Design the piece that holds a grinding cartridge on its cross slide and passes air to it from a ring that stands still. Dimensions run forward from the slide's front face.

- Slide: neck 54 mm wide, with a 24 mm bore 3.5 deep and four M6 holes on an 18 mm radius. Keepers beside it lie 0.5 mm lower.
- Cartridge: 49.97 mm in diameter, rear end at 14.5, air inlet at 30 between O-rings. It pulls out forward. A ring nut, M60 x 1.5, reaches back to 85 and draws its 56 mm lip home at 98.5.
- Air ring: bearings 75 x 95 x 10 from 5.5 and 70 x 90 x 10 from 49.5; PTFE seals for a 74 mm land at 21.5 and 38.5; a cover with a 65.6 mm hole at 66 to 70.

Air is at 6 bar. Grinding pushes 20 N sideways at 187. The cartridge must stand square to the slide. Abrasive dust. 100 a year.

Alignment and seal wear decide this part. It is turned from 31CrMoV9 with its bore and bearing seats in one chucking, then nitrided and ground, so that the seal land is hard against grit.

The outside grows towards the slide: 65, 70, 74, 75 and 80 mm. Both bearings and the seals therefore slide on from the front. The rear bearing stops at the 80 mm flange; the front one sits between a shoulder and a circlip groove. The 65 mm collar leaves 0.3 mm under the cover against dust.

Four 5 mm holes carry the air through the wall. They open into ramped reliefs, 0.6 mm deep inside and out, so seals pushed past do not catch on their edges.

Four screws go through the 7.5 mm floor from inside the bore, where they can be reached once the cartridge is out. A 24 mm spigot centres the foot. Grinding puts only 20 x 187 = 3.7 N m on it.

The part in CadQuery (millimetres):

```python
"""Carrier. Z runs back towards the slide, whose front face is at SLIDE_Z: a place that the brief gives as f is at z = SLIDE_Z - f."""

import cadquery as cq

SEAT_D = 50
CARRIER_Z = 82
AIR_Z = 150.5
CLAMP_THREAD = 60
COLLAR_D = 65
COLLAR_Z = 96
SLIDE_Z = 180.5
FRONT_SEAT, SEAL_LAND, REAR_SEAT, RING_BEARING_W, FRONT_BEARING_Z, REAR_BEARING_Z = 70.01, 74, 75.01, 10, 121, 165  # k5 for 61814 and 61815
STEP_Z, LAND_Z, CARRIER_FLOOR, CARRIER_D, SPIGOT_D, SPIGOT_H = 115, FRONT_BEARING_Z + RING_BEARING_W, 173, 80, 24, 3
CARRIER = [(CLAMP_THREAD - 2, CARRIER_Z), (CLAMP_THREAD, CARRIER_Z + 1), (CLAMP_THREAD, COLLAR_Z), (COLLAR_D - 1, COLLAR_Z), (COLLAR_D, COLLAR_Z + 0.5),
           (COLLAR_D, STEP_Z), (FRONT_SEAT - 1, STEP_Z), (FRONT_SEAT, STEP_Z + 1), (FRONT_SEAT, LAND_Z), (SEAL_LAND - 1.4, LAND_Z), (SEAL_LAND, LAND_Z + 2.5),
           (SEAL_LAND, REAR_BEARING_Z - 0.5), (REAR_SEAT, REAR_BEARING_Z + 0.5), (REAR_SEAT, REAR_BEARING_Z + RING_BEARING_W),
           (CARRIER_D, REAR_BEARING_Z + RING_BEARING_W), (CARRIER_D, SLIDE_Z)]
CARRIER_REAR = [(SPIGOT_D - 1, SLIDE_Z + SPIGOT_H), (SPIGOT_D - 0.03, SLIDE_Z + SPIGOT_H - 0.5), (SPIGOT_D - 0.03, SLIDE_Z)]
CARRIER_BORE = [(SEAT_D + 1.6, CARRIER_Z), (SEAT_D, CARRIER_Z + 2.5), (SEAT_D, CARRIER_FLOOR)]
CLAMP_RELIEF, CIRCLIP_GROOVE = (CLAMP_THREAD - 2.4, COLLAR_Z - 3, COLLAR_Z), (67, FRONT_BEARING_Z - 2.65, FRONT_BEARING_Z)  # DIN 471
AIRWAY, CARRIER_SCREW_R = 5, 18
BORE_RELIEF, LAND_RELIEF = ([(d, AIR_Z - 4.6), (d + cut, AIR_Z - 2.8), (d + cut, AIR_Z + 2.8), (d, AIR_Z + 4.6)] for d, cut in ((SEAT_D, 1.2), (SEAL_LAND, -1.2)))
CARRIER_HOLE = 6.6


def ring(corners):
    """Revolves the outline that has these corners, given as (diameter, z)."""
    return cq.Workplane("XZ").polyline([(d / 2, z) for d, z in corners]).close().revolve(360, (0, 0, 0), (0, 1, 0))


def turned(corners):
    """Revolves what lies between an outline and the axis."""
    return ring(corners + [(0, corners[-1][1]), (0, corners[0][1])])


def groove(root, z0, z1):
    """The ring to cut for a groove in an outside diameter."""
    return ring([(root, z0), (root + 10, z0), (root + 10, z1), (root, z1)])


part = (
    turned(CARRIER + CARRIER_REAR[::-1])
    .cut(turned(CARRIER_BORE))
    .cut(groove(*CLAMP_RELIEF))
    .cut(groove(*CIRCLIP_GROOVE))
    .cut(ring(BORE_RELIEF))
    .cut(ring(LAND_RELIEF))
)

for plane in ("YZ", "XZ"):
    part = part.cut(cq.Workplane(plane, origin=(0, 0, AIR_Z)).circle(AIRWAY / 2).extrude(SEAL_LAND / 2, both=True))

result = (
    part.copyWorkplane(cq.Workplane("XY", origin=(0, 0, SLIDE_Z)))
    .polarArray(CARRIER_SCREW_R, 45, 360, 4)
    .hole(CARRIER_HOLE, SLIDE_Z - CARRIER_FLOOR)
)
```
